This is the top loop of a swivel snap hook used in salt water. The hook hangs below it on a turning shank. Datum: the centre of the hook's bowl, on the swivel's axis, z up; sizes in mm.

- Load: 4.9 kN, through a thrust washer 25 across whose underside is at z 60.
- Bearing: a bought bush, 20 × 23 × 15, pressed in from below, at z 41.1 to 56.1.
- Shank: an M18 thread passes through and ends at z 72.5. The hook's top face is at z 39.5; stay 0.6 above it.
- Washer and a 25 nut (top at z 71) go in sideways, along y. A 3 mm pin is then driven in at z 65.5, 25° from x.
- Upper connection: a 20 mm pin, and a clevis with a 9 mm jaw, 18 wide.
- Top no higher than z 145.
- 2,000 a year.

Pin and clevis call for a loop, and the bush for a solid drum below it. I cast both as one piece in 316, which stands salt water, and machine only the bush's seat, the shank's hole and the washer's spot face.

The loop is 13 mm bar, 28 wide inside, so nut and washer pass with 1.5 a side. Taken as a ring under a narrow pin, its crown sees 4,900 × 20.5/π = 32 N m, or 148 MPa on 216 mm³, before allowance for the curve. 316 yields at about 205.

One leg is flattened to a pad 8 thick, with 20.5 of flat for the clevis. The pad narrows the opening to 24.9, still enough for the 20 mm pin.

The drum is 47 across. Between the bush's seat and the spot face stays a ledge 2.9 thick; in shear it sees 4,900/(π × 23 × 2.9) = 23 MPa. The legs stand on the x axis, which leaves the lock pin's path about half a millimetre clear.

The model, in FreeCAD:

```python
"""Eye."""

from math import radians, tan

import FreeCAD as App
import Part
from FreeCAD import Vector

EDGE = 0.4  # small chamfers and rounds
TOP = 39.5
SHANK_D = 18
BUSH_D = 23
BUSH_L = 15
BUSH_SUNK = 1
BUSH_SEAT, THREAD_HOLE = BUSH_L + 2 * BUSH_SUNK, SHANK_D + 0.6
END_PLAY = 0.6
NUT_D = 25
SPOT_D = NUT_D + 0.4
SPOT_DEPTH = 1
BAR_D, EYE_W, BOW_Z = 13, 28, 101.5
LEG_X = (EYE_W + BAR_D) / 2
DRUM_D, DRUM_TOP, DRUM_CONE, FOOT_D = 47, 61, 10, 27
DRUM_EDGE, FOOT_EDGE, LEG_BLEND, PAD_EDGE = 1.2, 0.7, 1, 1
DRUM_FOOT, WASHER_Z = TOP + END_PLAY, DRUM_TOP - SPOT_DEPTH
DRUM_H = DRUM_TOP - DRUM_FOOT
PAD_W, PAD_H, PAD_FLAT, PAD_Z = 19.2, 24, 20.5, 91
PAD_T = 8


def cylinder(diameter, height, z):
    """An upright cylinder on the axis of the eye, with its foot at z."""
    return Part.makeCylinder(diameter / 2, height, Vector(0, 0, z))


def eye_casting():
    """The eye without its bore."""
    left_foot, left_top = Vector(-LEG_X, 0, DRUM_FOOT), Vector(-LEG_X, 0, BOW_Z)
    right_foot, right_top = Vector(LEG_X, 0, DRUM_FOOT), Vector(LEG_X, 0, BOW_Z)
    path = Part.Wire(
        [
            Part.LineSegment(left_foot, left_top).toShape(),
            Part.Arc(left_top, Vector(0, 0, BOW_Z + LEG_X), right_top).toShape(),
            Part.LineSegment(right_top, right_foot).toShape(),
        ]
    )
    section = Part.Wire(Part.Circle(left_foot, Vector(0, 0, 1), BAR_D / 2).toShape())
    bow = path.makePipeShell([section], True, False)
    drum = cylinder(DRUM_D, DRUM_H, DRUM_FOOT)
    drum = drum.makeFillet(
        DRUM_EDGE, [e for e in drum.Edges if e.CenterOfMass.z > DRUM_TOP - 0.1]
    )

    # the seams between the legs and the drum
    eye = bow.fuse(drum).removeSplitter()
    seams = [
        e
        for e in eye.Edges
        if abs(e.CenterOfMass.x) > FOOT_D / 2 - 0.5
        and DRUM_FOOT + 1 < e.CenterOfMass.z < DRUM_TOP + 1
    ]
    eye = eye.makeFillet(LEG_BLEND, seams)

    # the underside rises toward the rim
    rim = FOOT_D / 2 + DRUM_D
    profile = Part.makePolygon(
        [
            Vector(FOOT_D / 2, 0, DRUM_FOOT),
            Vector(rim, 0, DRUM_FOOT),
            Vector(rim, 0, DRUM_FOOT + DRUM_D * tan(radians(DRUM_CONE))),
            Vector(FOOT_D / 2, 0, DRUM_FOOT),
        ]
    )
    underside = Part.Face(profile).revolve(Vector(0, 0, 0), Vector(0, 0, 1), 360)
    eye = eye.cut(underside)
    foot_edges = [
        e
        for f in eye.Faces
        if isinstance(f.Surface, Part.Cone)
        for e in f.Edges
        if not isinstance(e.Curve, Part.Line)
    ]
    eye = eye.makeFillet(FOOT_EDGE, foot_edges)

    # the flat that a clevis passes over
    profile = Part.makePolygon(
        [
            Vector(0, PAD_T / 2, PAD_Z - PAD_FLAT / 2),
            Vector(0, PAD_T / 2 + PAD_T, PAD_Z - PAD_FLAT / 2 - PAD_T),
            Vector(0, PAD_T / 2 + PAD_T, PAD_Z + PAD_FLAT / 2 + PAD_T),
            Vector(0, PAD_T / 2, PAD_Z + PAD_FLAT / 2),
            Vector(0, PAD_T / 2, PAD_Z - PAD_FLAT / 2),
        ]
    )
    flat = Part.Face(profile).extrude(Vector(-DRUM_D, 0, 0))
    eye = eye.cut(flat).cut(flat.mirror(Vector(0, 0, 0), Vector(0, 1, 0)))

    center = Vector(-LEG_X, -PAD_T / 2, PAD_Z)
    outline = Part.Ellipse(
        center + Vector(0, 0, PAD_H / 2), center + Vector(PAD_W / 2, 0, 0), center
    )
    pad = Part.Face(Part.Wire(outline.toShape())).extrude(Vector(0, PAD_T, 0))
    pad = pad.makeFillet(
        PAD_EDGE, [e for e in pad.Edges if not isinstance(e.Curve, Part.Line)]
    )
    return eye.fuse(pad).removeSplitter()


eye = (
    eye_casting()
    .cut(cylinder(BUSH_D, BUSH_SEAT, DRUM_FOOT))
    .cut(Part.makeCone(BUSH_D / 2 + EDGE, BUSH_D / 2, EDGE, Vector(0, 0, DRUM_FOOT)))
    .cut(cylinder(THREAD_HOLE, DRUM_H, DRUM_FOOT))
    .cut(cylinder(SPOT_D, SPOT_DEPTH, WASHER_Z))
)

result = eye
Part.show(result)
```
